At the left side of the mouth of a dark imaging chamber, this part hides a white lamp bar from a user who looks straight in, and gives gloved hands a smooth side to pass. Measure from the wall's inner face, from the rear of the chamber's front plate, and upwards from the top of a drawer that slides below. The lamp bar stands 28.8 mm out from the wall, begins 88 mm back, and lies 156 to 174 mm up. A sample tray on the drawer passes 55 mm from the wall and 10.3 mm high. The mouth ends 237 mm up. Stray reflections must be kept low. The part carries no load but a hand's bump. 300 are needed each year.

This is a light screen fixed to a steel wall, so an angle of 1.2 mm steel, welded on and coated matt black, is enough.

Its face stands 6 mm behind the front plate and reaches 30.3 mm from the wall, 1.5 mm more than the lamp. It runs from 13 to 210 mm above the drawer. That stays clear of the drawer and covers the lamp's full height.

A bare sheet edge would face the hands, so the face turns rearwards in a leg 22 mm deep, with a 1.2 mm inside bend. The leg runs the face's full 197 mm, from 13 to 210 mm up, and its rear corners are rounded to 4 mm. It also stiffens the face.

A shorter leg, from 29 to 176 mm up, would need a relief 10 mm high in the face at each end. Beyond the reliefs the face's bare edge would still meet the hands, from 13 to 19 and from 186 to 210 mm up, with square corners that can tear a glove. At full height the bend runs out at both ends and needs no reliefs.

Both ends lie within the mouth, which reaches 237 mm up, so their edges and corners are filed round before coating. So is the leg's rear edge, which the hands pass on their way out.

The model, in build123d:

```python
"""Left jamb.

The origin is not the brief's datum: the wall's inner face is at x = -163.3,
the rear of the front plate at y = 6 and the drawer's top at z = 115.
"""

from build123d import *

T = 1.2
H = T / 2
DRAWER_X = 150
SLIDE_T = 13.3
DARK_X = DRAWER_X + SLIDE_T
JAMB_X, JAMB_Y, JAMB_Z, JAMB_D = 133, 12, (128, 325), 22


def folded(plane, middle_line, reach, t=T, r=T):
    """A bent strip of sheet; reach is its extent along the plane's normal."""
    with BuildPart() as strip:
        with BuildSketch(plane.offset(reach[0])):
            with BuildLine():
                FilletPolyline(*middle_line, radius=r + t / 2)
            trace(line_width=t)
        extrude(amount=reach[1] - reach[0], dir=plane.z_dir)
    return strip.part


s = -1

inner, rear = s * (JAMB_X + H), JAMB_Y + JAMB_D
with BuildPart() as p:
    # Both ends and the leg's rear edge are filed round before coating
    add(folded(Plane.XY, [(inner, rear), (inner, JAMB_Y + H), (s * DARK_X, JAMB_Y + H)], JAMB_Z))
    fillet(p.edges().filter_by(Axis.X).group_by(Axis.Y)[-1], 4)

result = p.part
```
